In the elbow drive of a rover's arm, a belt pulley sits on a gear motor's shaft and needs support at its free end, which this stub gives. From the pulley's end face, its 12 mm bore is empty to a depth of 16 mm, where the motor's shaft ends; outward, an 8 × 22 × 7 mm ball bearing lies at 10 to 17 mm, in an arm plate that spans 12 to 18 mm and has a 16 mm hole beyond the bearing. The belt loads the bearing with up to 980 N at about 4 rpm, outdoors and in dust, and one stub a year is enough.

With 980 N at the middle of the bearing, 13.5 mm from the pulley, the 12 mm root sees 13.2 N m, or 78 MPa. The 8 mm journal sees 68 MPa at its shoulder. Stainless 303 yields above 200 MPa, turns cleanly and needs no coating against rust.

The root is 12.04 mm, a press fit in the pulley, and 15 mm long, so it stops 1 mm short of the motor's shaft and can't push on it. A 15 mm collar lands on the pulley's face and sets the depth. Before the bearing the collar steps down to 10 mm for the last 2 mm, so that it touches the inner ring only. The journal runs through the ring and ends 2 mm outside the plate. It is turned and parted off from one bar, and its other end is finished in a collet.

The part in build123d (millimetres):

```python
"""Pulley stub. z = 0 is the root's inner end, 15 mm inside the pulley's end face, and z runs outward. STUB_Z, PULLEY_END and STUB_BEARING_Z count from the middle of the belt."""

from build123d import *

EDGE = 0.5  # default lead-in chamfer of turned corners; the stub's are 0.3
B608 = (8, 22, 7)
UPPER_IN = 34
UPPER_T = 6
UPPER_OUT = UPPER_IN + UPPER_T
ELBOW_BELT_W = 40
PULLEY_PLAY = 2
PULLEY_FLANGE_T = 1
ELBOW_FACE = ELBOW_BELT_W + PULLEY_PLAY
ELBOW_MOTOR_OUT = 46
STUB_SEAT = 5


def half_section(outside, bore=(), z=0, edge=EDGE):
    """Half section of a round piece from z upward. outside and bore are steps (diameter, length); corners that a tool reaches from an end are chamfered."""

    def corners(steps, sign):
        points, at = [], z
        for k, (d, length) in enumerate(steps):
            for beyond, height, way in ((steps[:k][::-1], at, 1), (steps[k + 1:], at + length, -1)):
                c = min(edge, length / 3, abs(d - beyond[0][0]) / 4 if beyond else edge)
                free = d and all(sign * (d - other) > 0 for other, _ in beyond)
                points += [(d / 2 - sign * c, height), (d / 2, height + way * c)][::way] if free and c else [(d / 2, height)]
            at += length
        return points

    total = sum(length for _, length in outside)
    return Face(Wire.make_polygon([(r, 0, h) for r, h in corners(outside, 1) + corners(bore or [(0, total)], -1)[::-1]]))


STUB_Z = ELBOW_MOTOR_OUT - UPPER_OUT + 1
PULLEY_END = ELBOW_FACE / 2 + PULLEY_FLANGE_T
STUB_BEARING_Z = UPPER_IN + STUB_SEAT - B608[2]

with BuildPart() as stub:
    revolve(half_section([(12.04, PULLEY_END - STUB_Z), (15, STUB_BEARING_Z - 2 - PULLEY_END), (10, 2), (B608[0], UPPER_OUT + 2 - STUB_BEARING_Z)], edge=0.3), Axis.Z)

result = stub.part
```
